- An open bin for stray 13 mm screw caps (8 mm high) that a feeder belt carries over its top.
- Datum: x from the cabinet's left face, y from its front face, heights from the deck.
- Caps drop from about 300 mm, between x 666 and 722, just behind y 420.
- It stands loose on a flat deck. Free space runs from x 600 to 789 and from y 395 to 551.
- Staff lift it 10 mm, over a 6 mm rim, and draw it out to the right through a door.
- It should hold at least 300 caps.
- Light knocks and reagent splashes.
- 25 a year.

A cap fills about 1,060 mm³ and loose caps pack to some 60%. Inside, the bin is 120 × 104 × 63 mm, so it takes roughly 440, well over the 300 asked.

It stands from x 662 to 786 and from y 400 to 508. That covers the whole width where caps fall and leaves 62 mm on the left, so a hand can reach in and lift it. The front wall, at y 400 to 402, is 18 mm ahead of y 420, and 5 mm stay free in front of it. Set 20 mm further back, the wall would be right under the falling caps, which are 13 mm across, so some would strike the rim and land in front of the bin. As the bin stands loose, with 43 mm free behind it, staff push it forward when they put it back. Walls 65 mm high keep bouncing caps in.

At 25 a year a mould would cost more than all the bins. A folded metal box would need welded corners. Sintered PA12 comes out in one piece, tough enough to be dropped, with walls and floor of 2 mm and a mass of about 80 g. The upright corners have a 10 mm radius outside and 8 inside, so the wall stays even and caps do not wedge in them.

The model, in build123d:

```python
"""Cap bin. The origin is the middle of its underside, not the cabinet's corner; z runs up from the deck."""

from build123d import *

BIN, BIN_H = (662, 786, 400, 508), 65  # the front wall stands ahead of the caps, which fall just behind y 420


def middle(box):
    return (box[0] + box[1]) / 2, (box[2] + box[3]) / 2


CUT = Mode.SUBTRACT


def rect(x0, x1, y0, y1, r=0, mode=Mode.ADD):
    with Locations(middle((x0, x1, y0, y1))):
        RectangleRounded(x1 - x0, y1 - y0, r, mode=mode) if r else Rectangle(x1 - x0, y1 - y0, mode=mode)


def slab(w, l, z0, z1, r=0, mode=Mode.ADD):
    """A block about the piece's axis, with upright corners of radius r."""
    with BuildSketch(Plane.XY.offset(z0)) as plan:
        rect(-w / 2, w / 2, -l / 2, l / 2, r)
    extrude(plan.sketch, z1 - z0, mode=mode)


w, l = BIN[1] - BIN[0], BIN[3] - BIN[2]
with BuildPart() as part:
    slab(w, l, 0, BIN_H, 10)
    slab(w - 4, l - 4, 2, BIN_H, 8, CUT)

result = part.part
```
